A rack latch with two legs, each 1.2 mm thick, hangs on this pin between two fixed ears of 1 mm sheet, which measure 19.6 mm over their outer faces; each leg runs 0.3 mm inside its ear. A torsion spring with a 2.4 mm bore sits round the pin between the legs, and a flat bracket lies 1.6 mm from the pin's axis, also beside the ears. When a server is stopped the latch pulls on the pin with 300 N, shared by both legs; the pin must stay in for good, indoors, and 400,000 are needed a year.

The spring's bore leaves room for a 2.0 mm shank with 0.4 mm of play. Shear is small, 150 N on 3.1 mm² or 48 MPa. Bending decides: the middle of a leg sits 1.4 mm inside the middle of its ear, so 150 × 1.4 = 210 N·mm acts on a section modulus of 0.79 mm³, about 270 MPa. That is as much as soft rivet wire bears, or more, so the pin is cold headed from 23MnB4 and zinc plated.

It is held like a rivet. One head is formed beforehand and the tail is upset once the latch and spring are in place, with a grip of 19.6 mm over the ears. Both heads are 3 mm across and 0.8 mm high. Their radius of 1.5 mm keeps them 0.1 mm off the bracket, so they can't be larger.

CAD program (FreeCAD, mm):

```python
"""Pivot pin."""

import FreeCAD as App
import Part
from FreeCAD import Vector

COVER_T = 1
PIVOT_D = 2
LATCH_W = 17
LATCH_PLAY = 0.3
PIVOT_GRIP = LATCH_W + 2 * (LATCH_PLAY + COVER_T)

body = (3, 0.8)
grip = PIVOT_GRIP
shank = PIVOT_D
tail = (3, 0.8)

bottom = -grip - tail[1]
top = body[1]

pin = Part.makeCylinder(shank / 2, grip, Vector(0, 0, -grip))
pin = pin.multiFuse(
    [
        Part.makeCylinder(body[0] / 2, body[1]),
        Part.makeCylinder(tail[0] / 2, tail[1], Vector(0, 0, bottom)),
    ]
).removeSplitter()

rims = [
    e
    for e in pin.Edges
    if min(abs(e.CenterOfMass.z - bottom), abs(e.CenterOfMass.z - top)) < 1e-4
]
result = pin.makeFillet(0.2, rims)

Part.show(result)
```
